Each front wheel of a toy truck needs a steering knuckle, left and right, 200,000 a year in all. Take the crossing of the upright steering axis and the wheel's axis as datum. Fixed plates 1.5 mm thick, with 3.2 mm holes, have their inner faces 5 mm above and below it. The wheel runs on a 2.5 mm steel pin, whose head lies 4.2 mm inboard, with the rim's face 2.8 mm outboard. A tie rod crosses 12 mm ahead, 2.9 to 4.9 mm below the datum; its slot is 2.64 mm wide, and it moves 4.5 mm each way with up to 1.2 N. At worst the whole loaded truck, 5.6 N, stands on the tyre's outer edge, 14.8 mm out, on dusty indoor floors.

Left and right differ only in which way up the knuckle sits, so I make it the same above and below the wheel's axis, and one mould serves both. That puts a 2.5 mm peg on both faces of the arm: one enters the tie rod's slot by 1.65 mm, and the other stays idle.

Acetal suits it, since it turns in plastic holes and on a steel pin. It is moulded in one piece with its 3 mm kingpins. Shoulders 4.85 mm from the middle leave 0.15 mm of play at each plate. The worst wheel load gives 5.6 × 14.8 / 11.5 = 7.2 N sideways at each plate, which is little for a 3 mm pin.

The hub is 6.6 mm long in a 7 mm gap, with a 2.65 mm bore so that the wheel's pin spins freely. The arm is 5 mm high and 2.6 mm thick.

The model, in FreeCAD:

```python
"""Knuckle. z along the stub pin, y along the kingpin; it serves both sides."""

import math

import FreeCAD as App
import Part
from FreeCAD import Vector

DRAFT = 1
AXLE_Z = 20
AXLE_D = 2.5
NECK_TOP = 25
ARM = 12

high = NECK_TOP - AXLE_Z - 0.15
slope = math.tan(math.radians(DRAFT))

profile = Part.makePolygon([
    Vector(0, 0, -4),
    Vector(5.4 / 2 - 4 * slope, 0, -4),
    Vector(5.4 / 2, 0, 0),
    Vector(5.4 / 2 - 2.6 * slope, 0, 2.6),
    Vector(0, 0, 2.6),
    Vector(0, 0, -4),
])
hub = Part.Face(profile).revolve(Vector(0, 0, 0), Vector(0, 0, 1), 360)
neck = Part.makeBox(4.6, 2 * high, 3.2, Vector(-4.6 / 2, -high, -3.2 / 2))
arm = Part.makeBox(ARM + 1.8, 5, 2.6, Vector(0, -5 / 2, -2.6 / 2))
upright = [e for e in arm.Edges if e.BoundBox.ZLength > 2.5]
arm = arm.makeFillet(1, upright)
kingpin = Part.makeCylinder(3 / 2, 2 * (high + 2), Vector(0, -(high + 2), 0), Vector(0, 1, 0))
arm_pin = Part.makeCylinder(2.5 / 2, 2 * (high - 0.3), Vector(ARM, -(high - 0.3), 0), Vector(0, 1, 0))
bore = Part.makeCylinder((AXLE_D + 0.15) / 2, 6.6, Vector(0, 0, -4))

result = hub.fuse(neck).fuse(arm).fuse(kingpin).fuse(arm_pin).cut(bore).removeSplitter()
Part.show(result)
```
